The lid closes the dry case of a pool robot, carries its switch and hangs the unit, 1.8 kg, in the robot. Heights are from the case's rim.

- Case: room 96 x 152 mm, corners R16. A soft 3 mm O-ring, 50 Shore A, lies 5 mm outside the room's edge in a 2.3 mm groove. Ten holes for 3.5 mm screws: (±59.5, 0 and ±45) and (±36, ±87.5).
- In the case, at the centre: the battery's cradle, 75 x 99 mm, rises to 19.2 mm, and the board on it, 86 x 80 mm, to 23.6 mm. The board's leads bend out to ±58 mm lengthways.
- Robot: four bosses, also for 3.5 mm screws, come down to 4 mm at (±52, ±99). Its deck is 13.5 mm up; over ±58 x ±67 mm there is room up to 43.5 mm, except at (±52, ±62), where 6.4 mm bosses come down to 39 mm. A 34.1 mm hole at the centre goes on upward.
- Switch, at the centre: 26 mm body, M10 bush 8 mm long, locating peg 10.5 mm off axis, mounting face at 51 mm. A 24.6 mm gland with a 24 x 2 mm O-ring closes over it, its top at 68.5 mm.
- Light pipe, 4 mm, at (-27, 13).

Sealed at 2 m, 5 to 45 °C. Quantity 50,000.

The lid must stay flat on its seal and tight at 2 m. PC-ABS is stiff, tough and moulds with little warp, so I injection mould it in that.

A 4 mm plate, 129 x 185 mm, covers the seal and the ten screws. The groove leaves the 3 mm ring squeezed by 23%. A lip 4 mm deep centres the lid in the case. Four ears reach out to the robot's bosses.

Over the board and its leads the middle rises as a dome to 42 mm, 1.5 mm under the robot's roof, with 3 mm walls. At 2 m the water presses with 0.02 MPa; for a clamped plate some 90 mm wide that gives 0.42 x 0.02 x 90² / 3² = 7.6 MPa.

From the dome a neck, 33.6 mm across, rises to 68.5 mm. The switch bolts under a 2 mm web in it, with a hole for its locating peg. Above the web the bore takes the gland, with a step for its O-ring. The light pipe has its own hole in the dome.

The part in CadQuery (millimetres):

```python
"""Drive lid. Z is up; the case's rim, from which the text gives its heights, lies at Z = 168 (RIM_Z)."""

import math
import cadquery as cq

WALL = 2.5  # only sets FILLET here; the lid's own walls follow CASE_WALL
DRAFT = 1
SLIGHT = 0.6  # draft in bores, on ribs and on seats
FILLET, ROOT = WALL / 2, 0.75  # inside corners: between two walls, and at the foot of a rib, lip or boss
LARGE_CLEAR = 4
UNIT_SCREW = (52, 99)
SWITCH_Z, SWITCH_PANEL, NECK_Z, NECK_R, GLAND_R = 219, 2, 236.5, 16.8, 12.3
LIGHT_X, LIGHT_Y, LIGHT_D = -27, 13, 4  # place and diameter of the light pipe
CASE_X, CASE_Y, CASE_R, CASE_WALL = 48, 76, 16, 3  # the room inside, at the rim
RIM_Z = 168
FLANGE_W = 16.5
LID_T = 4
LID_SCREWS = [(x * 59.5, y) for x in (-1, 1) for y in (-45, 0, 45)] + [(x * 36, y * 87.5) for x in (-1, 1) for y in (-1, 1)]
DOME_Y, DOME_Z = 61, 210


def lean(height, draft=DRAFT):
    return abs(height) * math.tan(math.radians(draft))


def corners(x, y):
    return [(a * x, b * y) for a in (-1, 1) for b in (-1, 1)]


def turned(points):
    """A solid of revolution about Z from its half section, as (r, z)."""
    return cq.Workplane("XZ").polyline(points).close().revolve(360, (0, 0, 0), (0, 1, 0))


def pins(points, d, z0, z1):
    """Straight round pins, d across, from z0 to z1."""
    return cq.Workplane("XY", origin=(0, 0, z0)).pushPoints(points).circle(d / 2).extrude(z1 - z0)


def oblong(x, y, r, z):
    return cq.Sketch().rect(2 * x, 2 * y).vertices().fillet(r).moved(cq.Location((0, 0, z)))


def block(x, y, z0, z1, r, draft=DRAFT):
    """A drafted block that reaches x and y to each side at z0, narrower toward z1."""
    less = lean(z1 - z0, draft)
    return cq.Workplane("XY").placeSketch(oblong(x, y, r, z0), oblong(x - less, y - less, r - less, z1)).loft(ruled=True)


def level(x, y, z):
    """Selects the edges at height z that lie within x and y to each side."""
    return cq.selectors.BoxSelector((-x, -y, z - 0.2), (x, y, z + 0.2), boundingbox=True)


def dome(depth):
    body = block(CASE_X - depth, DOME_Y + CASE_WALL - depth, RIM_Z - 5 * depth / CASE_WALL, DOME_Z - depth, r=CASE_R + 4 - depth)
    return body.faces(">Z").edges().fillet(1.5 * CASE_WALL - depth)


gland, bore = NECK_Z - 4.4, GLAND_R + 0.2

lid = block(CASE_X + FLANGE_W, CASE_Y + FLANGE_W, RIM_Z, RIM_Z + LID_T, r=CASE_R + FLANGE_W)
for x, y in corners(*UNIT_SCREW):  # ears that hang the unit under the deck
    length = 2 * math.hypot(x * 0.07, y * 0.1) + 12
    angle = math.degrees(math.atan2(y * 0.1, x * 0.07))
    less = 2 * lean(LID_T)
    ear = (
        cq.Workplane("XY", origin=(x * 0.93, y * 0.9, RIM_Z))
        .slot2D(length, 12, angle)
        .workplane(offset=LID_T)
        .slot2D(length - less, 12 - less, angle)
        .loft(ruled=True)
    )
    lid = lid.union(ear)

neck = turned([(0, DOME_Z - 1), (NECK_R, DOME_Z - 1), (NECK_R - lean(NECK_Z - DOME_Z + 1, SLIGHT), NECK_Z), (0, NECK_Z)])
lid = lid.union(dome(0)).union(neck)
lid = lid.edges(
    level(CASE_X + 1, DOME_Y + CASE_WALL + 1, RIM_Z + LID_T) + level(NECK_R + 1, NECK_R + 1, DOME_Z)
).fillet(CASE_WALL / 2)

# the lip that reaches into the case
lip = block(CASE_X - 0.3, CASE_Y - 0.3, RIM_Z, RIM_Z - 4, r=CASE_R - 0.3, draft=4).cut(
    block(CASE_X - 2.6, CASE_Y - 2.6, RIM_Z - 5, RIM_Z, r=CASE_R - 2.6)
)
lid = lid.union(lip)
lid = lid.edges(level(CASE_X + 1, CASE_Y + 1, RIM_Z)).fillet(ROOT)

# the room in the dome, and the bore for the switch and its gland
lid = lid.cut(dome(CASE_WALL))
lid = lid.cut(
    turned(
        [
            (0, DOME_Z - 4),
            (14.1, DOME_Z - 4),
            (13.9, SWITCH_Z),
            (5.1, SWITCH_Z),
            (5.1, SWITCH_Z + SWITCH_PANEL),
            (bore - 0.1, SWITCH_Z + SWITCH_PANEL),
            (bore + 0.02, gland),
            (bore + 1.32, gland),
            (bore + 1.38, NECK_Z - 0.5),
            (bore + 1.9, NECK_Z),
            (0, NECK_Z),
        ]
    )
)
lid = lid.edges(level(NECK_R, NECK_R, DOME_Z - CASE_WALL)).fillet(1.5 * CASE_WALL)
# only the outer circle of each side of the switch panel, not the switch's hole
lid = lid.edges(level(NECK_R, NECK_R, SWITCH_Z)).filter(lambda e: e.Length() > 60).fillet(FILLET)
lid = lid.edges(level(NECK_R, NECK_R, SWITCH_Z + SWITCH_PANEL)).filter(lambda e: e.Length() > 60).fillet(ROOT)

lid = lid.cut(pins([(10.5, 0)], 3.1, SWITCH_Z - 1, SWITCH_Z + SWITCH_PANEL + 0.5))  # the switch's locating peg
lid = lid.cut(pins([(LIGHT_X, LIGHT_Y)], LIGHT_D + 0.1, DOME_Z - 4, DOME_Z + 1))
lid = lid.cut(pins(LID_SCREWS + corners(*UNIT_SCREW), LARGE_CLEAR, RIM_Z - 1, RIM_Z + LID_T + 1))

result = lid
```
